A drill stand's sliding carriage has an open middle with a return spring in it. Two covers keep fingers and swarf out; this is the one on the lever's side. Datum: column axis and carriage underside; x is negative toward the drill, y negative toward the lever.

- Carriage: a seat at y −15, from z 20 to 80 behind x −52, and up to z 54 ahead of it. Its front edge runs from x −80.8 at z 20, leaning back 9°. Behind x −52 the carriage is open, and the seat is only two ribs at x −13.8, 1.8 mm high, on the opening's lower and upper edges.
- Clear the column (25.23 mm) and the spring (20 mm across, at x −26).
- The other cover meets this one at y = 0. It brings two 2.9 × 9.5 tapping screws, at x −70.5 and −55.5, z 30, with their seats ending at y −7.
- Behind the column it has two hooks, 6 mm wide, at z 30 and 70. They reach to y −4.5 and catch at y −2, between x 14.7 and 15.5.
- Store a 4 mm hex key, long arm 74 mm, below z 45.
- 50,000 a year.

The cover carries no working load but needs clips and snap edges, so it is moulded in ABS with a 2 mm wall. It lies on the carriage's seat, steps down ahead of x −52, and wraps a quarter of the way round the column with its inside at 15 mm radius.

Two 6 mm posts take the tapping screws. They stop at y −7.2, 0.2 mm short of the other cover's seats, so the screws pull both covers onto the carriage and not onto each other.

At the rear, two windows with their edge at y −2 take the hooks. The wall is thickened beyond the hooks' ends. A 1.5 mm lip between the windows lies inside the other cover and keeps the hooks engaged.

The key snaps into two clips at z 36, 42 mm apart. Their throats are 4.25 mm wide against 4.62 mm across the key's corners. Windows through the wall let the mould's core form the clips without slides. The clips' height comes from the post at x −55.5: at z 35 it would overhang a corner of the window at x −52 by 0.3 mm, and the core couldn't draw past it. At z 36 the window clears the post by 0.6 mm.

The part in FreeCAD (millimetres):

```python
"""Near cover."""

import FreeCAD as App
import Part
from FreeCAD import Vector
from math import radians, sin, tan

SHELL, PLASTIC_DRAFT, LEAST_DRAFT = 2, 1, 0.6  # mouldings
CARRIAGE_H = 100
ARM_H = 20
HEAD_W = 32
WINDOW_TOP = CARRIAGE_H - ARM_H
FOOT_X, SLOPE = -83, 9  # foot and lean of the front face
WINDOW_X = -53
COVER_Y, COVER_STEP_Z, COVER_INSET, COVER_GAP = 17, 54, 2.5, 0.3
KEY_CLIP_X, KEY_CLIP_Z, KEY_CLIP_W, KEY_CLIP_H = (-52, -10), 36, 4.5, 7.2  # the windows clear the posts, so that the core draws
JAW_THROAT, JAW_L, JAW_LEAD, JAW_LEAN = 4.25, 5, 1.2, 3  # for the key's corners, 4.62 across
COVER_SCREWS = ((-70.5, 30), (-55.5, 30))
POST_D = 6
POST_Y = 7
POST_GAP = 0.2  # the posts stop short, so that the screws clamp the covers on the carriage
SNAP_Z = (30, 70)
SNAP_W = 6
SNAP_L = 4.5
SNAP_X = 13.4
CATCH_Y = 2
LIP_H = 1.5
PILOT_D = 2.3


def front_x(z):
    """The sloping front of the carriage, at z above its underside."""
    return FOOT_X + (z - ARM_H) * tan(radians(SLOPE))


def rounded_outline(points, y, radius, inset=0):
    """A polygon of (x, z) points at y, with rounded corners, then drawn in by inset.

    The points run from +x toward +z.
    """
    corners = [Vector(x, y, z) for x, z in points]
    arcs = []
    for i, corner in enumerate(corners):
        back = (corners[i - 1] - corner).normalize()
        ahead = (corners[(i + 1) % len(corners)] - corner).normalize()
        half = back.getAngle(ahead) / 2
        inward = (back + ahead).normalize()
        centre = corner + inward * (radius / sin(half))
        tangent = radius / tan(half)
        convex = back.z * ahead.x - back.x * ahead.z > 0
        scale = (radius - inset if convex else radius + inset) / radius
        on_arc = (corner + back * tangent, centre - inward * radius, corner + ahead * tangent)
        arcs.append([centre + (p - centre) * scale for p in on_arc])
    edges = []
    for i, arc in enumerate(arcs):
        edges.append(Part.Arc(*arc).toShape())
        edges.append(Part.LineSegment(arc[2], arcs[(i + 1) % len(arcs)][0]).toShape())
    return Part.Wire(edges)


def drafted(points, y, radius, depth, angle):
    """A rounded outline drawn out with draft, toward the near side if depth is positive."""
    inset = abs(depth) * tan(radians(angle))
    start = rounded_outline(points, y, radius)
    end = rounded_outline(points, y - depth, radius, inset)
    return Part.makeLoft([start, end], True, True)


def rectangle(width, height, at):
    """An upright rectangle, centred on at."""
    x, y, z = at
    w, h = width / 2, height / 2
    return Part.makePolygon([
        Vector(x - w, y, z - h),
        Vector(x + w, y, z - h),
        Vector(x + w, y, z + h),
        Vector(x - w, y, z + h),
        Vector(x - w, y, z - h),
    ])


def block(width, height, at, depth, draft):
    """A drafted block that starts width x height, centred on at."""
    inset = abs(depth) * tan(radians(draft))
    x, y, z = at
    start = rectangle(width, height, at)
    end = rectangle(width - 2 * inset, height - 2 * inset, (x, y - depth, z))
    return Part.makeLoft([start, end], True, True)


def round_body(d, length, at, draft):
    """A boss or core pin that starts d across, toward the near side if length is positive."""
    inset = abs(length) * tan(radians(draft))
    return Part.makeCone(d / 2, d / 2 - inset, abs(length), Vector(*at), Vector(0, -length, 0))


def cover_outline():
    """A cover seen from the side; it steps down ahead of step_x."""
    low, high, step_x = ARM_H + COVER_GAP, WINDOW_TOP - COVER_GAP, WINDOW_X + 1
    return [(front_x(low) + COVER_INSET, low), (HEAD_W, low), (HEAD_W, high), (step_x, high),
            (step_x, COVER_STEP_Z), (front_x(COVER_STEP_Z) + COVER_INSET, COVER_STEP_Z)]


def slot(r):
    """A round-ended body from the foot to the column, as high as the carriage."""
    wire = Part.Wire([
        Part.LineSegment(Vector(FOOT_X, -r, 0), Vector(0, -r, 0)).toShape(),
        Part.Arc(Vector(0, -r, 0), Vector(r, 0, 0), Vector(0, r, 0)).toShape(),
        Part.LineSegment(Vector(0, r, 0), Vector(FOOT_X, r, 0)).toShape(),
        Part.Arc(Vector(FOOT_X, r, 0), Vector(FOOT_X - r, 0, 0), Vector(FOOT_X, -r, 0)).toShape(),
    ])
    return Part.Face(wire).extrude(Vector(0, 0, CARRIAGE_H))


def cover_shell():
    """The near half, in the carriage's frame; it wraps a quarter of the way round the column."""
    outer = slot(COVER_Y)
    inner = slot(COVER_Y - SHELL)
    side = drafted(cover_outline(), -COVER_Y - 1, 1.5, -COVER_Y - 1, PLASTIC_DRAFT)
    return outer.cut(inner).common(side)


def at_seam(x, y, width, depth, draft, heights=SNAP_Z):
    """A block at each hook of the rear seam, outward of x, drawn from y toward the near side."""
    return Part.makeCompound(
        [block(SNAP_W, width, (x + SNAP_W / 2, y, z), depth, draft) for z in heights]
    )


def seam_pads(y, heights=SNAP_Z):
    """They thicken the near half's wall from y outward."""
    pads = at_seam(SNAP_X - 0.2, y, SNAP_W + 2 * SHELL, COVER_Y / 2 + y, -PLASTIC_DRAFT, heights)
    return pads.common(Part.makeCylinder(COVER_Y - 1, CARRIAGE_H))


def seam_lip():
    """On the near cover, between the hooks; it lies inside the far cover and keeps them engaged."""
    middle = [CARRIAGE_H / 2]
    lip = at_seam(SNAP_X - 0.2, 0, SNAP_W + 2 * SHELL, -LIP_H, PLASTIC_DRAFT, middle)
    profile = Part.makePolygon([
        Vector(0, 0, 0),
        Vector(COVER_Y - SHELL - 0.05, 0, 0),
        Vector(COVER_Y - SHELL - 0.25, LIP_H, 0),
        Vector(0, LIP_H, 0),
        Vector(0, 0, 0),
    ])
    inside = Part.Face(profile).extrude(Vector(0, 0, CARRIAGE_H))
    return lip.common(inside).fuse(seam_pads(0, middle))


def catch_windows():
    """The far cover's hooks snap into these."""
    return at_seam(SNAP_X + 0.8, -CATCH_Y, SNAP_W + 1, COVER_Y, -PLASTIC_DRAFT)


post_h = COVER_Y - SHELL - POST_Y - POST_GAP
cover = cover_shell()
for x, z in COVER_SCREWS:
    cover = cover.fuse(round_body(POST_D, -post_h, (x, SHELL - COVER_Y, z), PLASTIC_DRAFT))
    cover = cover.cut(round_body(PILOT_D, post_h + 0.5, (x, -POST_Y - POST_GAP, z), LEAST_DRAFT))

# the hex key snaps in between the clips' jaws
for x in KEY_CLIP_X:
    left, right = x - KEY_CLIP_W / 2, x + KEY_CLIP_W / 2
    low, high = KEY_CLIP_Z - KEY_CLIP_H / 2, KEY_CLIP_Z + KEY_CLIP_H / 2
    clip = [(left, low), (right, low), (right, high), (left, high)]
    cover = cover.fuse(drafted(clip, -COVER_Y, 0.7, JAW_L + JAW_LEAD, JAW_LEAN))

# each clip's window narrows to the throat between its jaws, with the lead-in beyond
for x in KEY_CLIP_X:
    throat = (x, -COVER_Y - JAW_L, KEY_CLIP_Z)
    cover = cover.cut(block(KEY_CLIP_W, JAW_THROAT, throat, -JAW_L - SHELL, -JAW_LEAN))
    cover = cover.cut(block(KEY_CLIP_W, JAW_THROAT, throat, JAW_LEAD, -25))

cover = cover.fuse(seam_pads(-SNAP_L - 0.3)).fuse(seam_lip())
cover = cover.cut(catch_windows())

result = cover.removeSplitter()
Part.show(result)
```
